Used electrolyte, acid and full of solvent, collects in a pot under the trap of a vacuum line. An operator in gloves unscrews it every day, empties it and puts it back. Heights are from the underside of the trap's head, on the thread's axis.

- The head has an M36 × 1.5 thread, 14.5 deep. Round its mouth a recess, 41.4 across and 1.5 deep, holds a 36 × 2 O-ring.
- A dip tube 10 mm across hangs 9 mm off the axis and ends 22 below the head.
- At least 30 ml must fit below the tube's end.
- The bench is 137 below, and the pot must come off downward past the tube.
- Behind it there is 27 mm of room from the axis.
- The line runs at −95 kPa and must be tight when closed by hand.
- Make 100 a year.

Acid and solvent stand in this part for a day at a time, so it is stainless 304. It is round and threaded, and at 100 a year it is turned from bar.

- The bore of 30 clears the dip tube, which reaches 14 mm from the axis, by 1 mm.
- The bore ends 71 mm below the head, 49 below the tube: 49 × 707 mm² = 35 ml.
- The pot is 75 long below the head. To pass the tube it drops 34 mm, and 28 then remain above the bench.
- The outside is 45, so that the shoulder covers the 41.4 recess and stops metal to metal on the head. The O-ring is squeezed from 2 to 1.5 whatever the hand's force. Vacuum adds about 0.095 × 1,134 mm² = 108 N.
- A plain band under the thread centres the O-ring, and a relief above it gives the threading tool its run-out.
- The foot is knurled for wet gloves.

CAD program (OpenSCAD, mm):

```openscad
// Trap pot. Its foot is drawn smooth; the lowest 25 mm are to be knurled for the hand.

$fn = 96;

LEAD_IN = 0.5;
SEAL_SEAT_DEPTH = 1.5;
POT_D = 45;
POT_H = 75;
POT_BORE = 30;
POT_FLOOR = 4;
POT_THREAD = [36, 1.5];
POT_NECK = 12;
POT_RELIEF = 4.5;

r = POT_D / 2;
neck = POT_THREAD[0] / 2;
root = POT_THREAD[0] / 2 - 1.1;
eps = 0.01;

// A body of revolution about z, through corners [radius, z].
module turned(corners) {
    rotate_extrude() polygon(corners);
}

// A bore down from z = 0, with a chamfered mouth.
module bore(d, depth) {
    translate([0, 0, -depth])
        cylinder(h = depth + eps, d = d);
    translate([0, 0, -2 * LEAD_IN])
        cylinder(h = 2 * LEAD_IN + eps, r1 = d / 2 - LEAD_IN, r2 = d / 2 + LEAD_IN + eps);
}

difference() {
    turned([
        [0, -POT_H], [r - 1, -POT_H], [r, 1 - POT_H], [r, -0.3], [r - 0.3, 0],
        [neck, 0], [neck, SEAL_SEAT_DEPTH], [root, SEAL_SEAT_DEPTH],
        [root, POT_RELIEF], [neck, POT_RELIEF], [neck, POT_NECK - 1.1],
        [root, POT_NECK], [0, POT_NECK]
    ]);
    translate([0, 0, POT_NECK])
        bore(POT_BORE, POT_NECK + POT_H - POT_FLOOR);
}
```
